Heights are in mm from the shaft's lower end.

- Carries torque from a servo's last gear to the horn, and turns the position sensor.
- Gear: 25-tooth V-splined hole, 0.04 tight, from -0.1 to 2.9; the shaft must stop on its top face.
- A neighbouring wheel leaves a radius of 3.33 between 3.6 and 5.8.
- Ball bearing: 6 bore, from 6.7 to 9.2, resting on the shaft from above.
- Case hole: 6.3 diameter, ending at 10.7.
- Horn: standard 25-tooth spline, 5.8 over tips, 5.24 at roots, 90 degree grooves, from 10.7 to 14.2; M3 screw with at least 5 of thread.
- Sensor blade: 3 x 2.08, split and springy, enters 2 from below and must have no play.
- Load: 1.47 N m, and 98 N sideways at 12.45.
- The horn end is in open air, indoors.
- 100,000 a year.

Two fine V splines and a blind rectangular socket would each need their own cutting operation. Metal injection moulding forms them together, and 42CrMo4 gives a tough shaft. At the horn spline's root, hollowed by the M3 thread, 1.47 N m makes 1470 / 25.2 = 58 MPa of shear.

Both ends use the same spline. A 6.4 mm collar from 2.9 to 6.7 stops on the gear and carries the bearing. It can't grow much, as it clears the neighbouring wheel by only 0.13 mm.

The journal is ground to 5.992 mm for a push fit. The thread is 5.5 mm deep over a 7 mm drilled hole, which leaves solid metal above the socket. The socket is 2 x 3.3 mm and 4 mm deep; its width squeezes the split blade, and a coned mouth guides it in. Brass plating protects the exposed end, with the journal and thread masked.

CAD program (CadQuery, mm):

```python
"""Output shaft."""

import math
import cadquery as cq

HEIGHT = 40
BOSS_H = 2
LOW_GAP, GAP = 0.6, 0.7  # between gears that overlap in plan; 0.3 or more is left when they float toward each other
FIRST_Z = 26.6
FIRST_FACE = 1.2
SECOND_FACE = 1.3
OUTPUT_FACE = 3.8
SECOND_Z = FIRST_Z + FIRST_FACE + LOW_GAP
THIRD_Z = SECOND_Z + SECOND_FACE + GAP
EDGE, LEAD_IN, DRILL_POINT = 0.1, 0.3, 140
BEARING_BORE, BEARING_WIDTH = 6, 2.5
RING_RELIEF, UPPER_BEARING_Z = 0.3, 38
JOURNAL_D = BEARING_BORE - 0.008
OUTPUT_Z = SECOND_Z
HUB_L = THIRD_Z - OUTPUT_Z
OUTPUT_L = HUB_L + OUTPUT_FACE
SPLINE_D, SPLINE_ROOT, SPLINE_TEETH, SPLINE_L, SPLINE_CHAMFER = 5.8, 5.24, 25, 3.5, 0.3
CREST_LAND, ROOT_LAND = 0.12, 0.085
SHAFT_Z = OUTPUT_Z + BEARING_WIDTH + RING_RELIEF + EDGE
FOOT_L = OUTPUT_Z + OUTPUT_L - SHAFT_Z
COLLAR_D = 6.4
COLLAR_TOP = UPPER_BEARING_Z - SHAFT_Z
SPLINE_Z = HEIGHT + BOSS_H - SHAFT_Z
SHAFT_L = SPLINE_Z + SPLINE_L
HORN_THREAD, HORN_THREAD_L, HORN_DRILL, HORN_DRILL_L, HORN_SINK = 3, 5.5, 2.5, 7, 3.4  # M3 horn screw
KEY_W = 2
KEY_L = 3.3
KEY_DEPTH = 4
KEY_MOUTH = 0.6


def polar(radius, angle):
    return radius * math.cos(angle), radius * math.sin(angle)


def turned(profile):
    """A solid of revolution from (diameter, z) corners."""
    return (
        cq.Workplane("XZ")
        .polyline([(d / 2, z) for d, z in profile])
        .close()
        .revolve(360, (0, 0, 0), (0, 1, 0))
    )


def spline_outline():
    """Corners of the spline's section. A tooth stands on +x."""
    pitch = 2 * math.pi / SPLINE_TEETH
    crest, root = CREST_LAND / SPLINE_D, pitch / 2 - ROOT_LAND / SPLINE_ROOT
    tooth = [(SPLINE_ROOT, -root), (SPLINE_D, -crest), (SPLINE_D, crest), (SPLINE_ROOT, root)]
    return [polar(d / 2, k * pitch + angle) for k in range(SPLINE_TEETH) for d, angle in tooth]


def shaft_blank(journal_d):
    """The output shaft with both splines and the socket, but without the horn's hole."""
    end_d = SPLINE_D - 2 * SPLINE_CHAMFER - EDGE
    shaft = turned([(0, KEY_MOUTH), (KEY_W, KEY_MOUTH), (KEY_W + 2 * KEY_MOUTH, 0), (end_d, 0), (SPLINE_D, SPLINE_CHAMFER), (SPLINE_D, FOOT_L),
                    (COLLAR_D, FOOT_L), (COLLAR_D, COLLAR_TOP), (journal_d, COLLAR_TOP), (journal_d, SPLINE_Z - LEAD_IN), (SPLINE_D, SPLINE_Z),
                    (SPLINE_D, SHAFT_L - SPLINE_CHAMFER), (end_d, SHAFT_L), (0, SHAFT_L)])
    for z, length in ((0, FOOT_L), (SPLINE_Z, SPLINE_L)):
        gaps = (
            cq.Workplane("XY", origin=(0, 0, z))
            .circle(COLLAR_D / 2)
            .polyline(spline_outline())
            .close()
            .extrude(length)
        )
        shaft = shaft.cut(gaps)
    return shaft.cut(cq.Workplane("XY").box(KEY_L, KEY_W, KEY_DEPTH, centered=(True, True, False)))


drill_tip = SHAFT_L - HORN_DRILL_L - HORN_DRILL / 2 / math.tan(math.radians(DRILL_POINT / 2))
drill = turned([(0, SHAFT_L), (HORN_DRILL, SHAFT_L), (HORN_DRILL, SHAFT_L - HORN_DRILL_L), (0, drill_tip)])

result = (
    shaft_blank(JOURNAL_D)
    .faces(">Z")
    .workplane(origin=(0, 0, SHAFT_L))
    .cskHole(HORN_THREAD, HORN_SINK, 90, HORN_THREAD_L)
    .cut(drill)
)
```
